Rubber skirts close the sides of a sweeper's brush tunnel down to the road. Each skirt needs something that presses its upper edge evenly against a steel cover.

- Skirt: 320 mm long and 4 mm thick. Its top edge is 8 mm above the screw line.
- Three M5 button-head screws, one in the middle and one 115 mm to each side, with nuts behind the cover.
- If a kerb or stone drags the rubber outward with 50 N anywhere along it, the edge must not gape by more than 1 mm.
- Constant spray and grit; skirts wear and are replaced, so it must come off and go on again.
- Two on each machine, 400 a year.

What matters here is stiffness between the screws. A flat strip of S235, 320 × 16 × 2 mm, covers the skirt's full length and ends flush with its top edge.

If the screws hold it flat, 50 N midway between two of them, 115 mm apart, bends it by about 0.2 mm. At the free ends, 45 mm past the last screw, it gives 0.7 mm. A strip 1 mm thick would bend eight times as far, over 5 mm at the ends, and let the rubber gape.

The strip is laser cut, which makes the outline and the three 5.5 mm holes in one go without a tool. The corners are rounded to 3 mm, so that they do not cut the rubber. It is zinc plated, because it sits in road spray and has to come off whenever a skirt is worn.

The part in build123d (millimetres):

```python
"""Side strip."""

from build123d import *

CLEAR = {3: 3.4, 4: 4.5, 5: 5.5, 6: 6.6, 8: 9, 10: 11}  # clearance holes; a hole at the screw's own size is tapped
COVER = (320, 236, 3)
STRIP = (16, 2)
SKIRT_SCREWS = (-115, 0, 115)


def pierce(diameter, points):
    """Round holes in the sketch that is being drawn."""
    with Locations(list(points)):
        Circle(diameter / 2, mode=Mode.SUBTRACT)


length = COVER[0]
screws = SKIRT_SCREWS
low = -STRIP[0] / 2
high = STRIP[0] / 2
t = STRIP[1]

with BuildPart() as strip:
    with BuildSketch():
        with Locations((0, (low + high) / 2)):
            RectangleRounded(length, high - low, 3)
        pierce(CLEAR[5], [(x, 0) for x in screws])
    extrude(amount=t)

result = strip.part
```
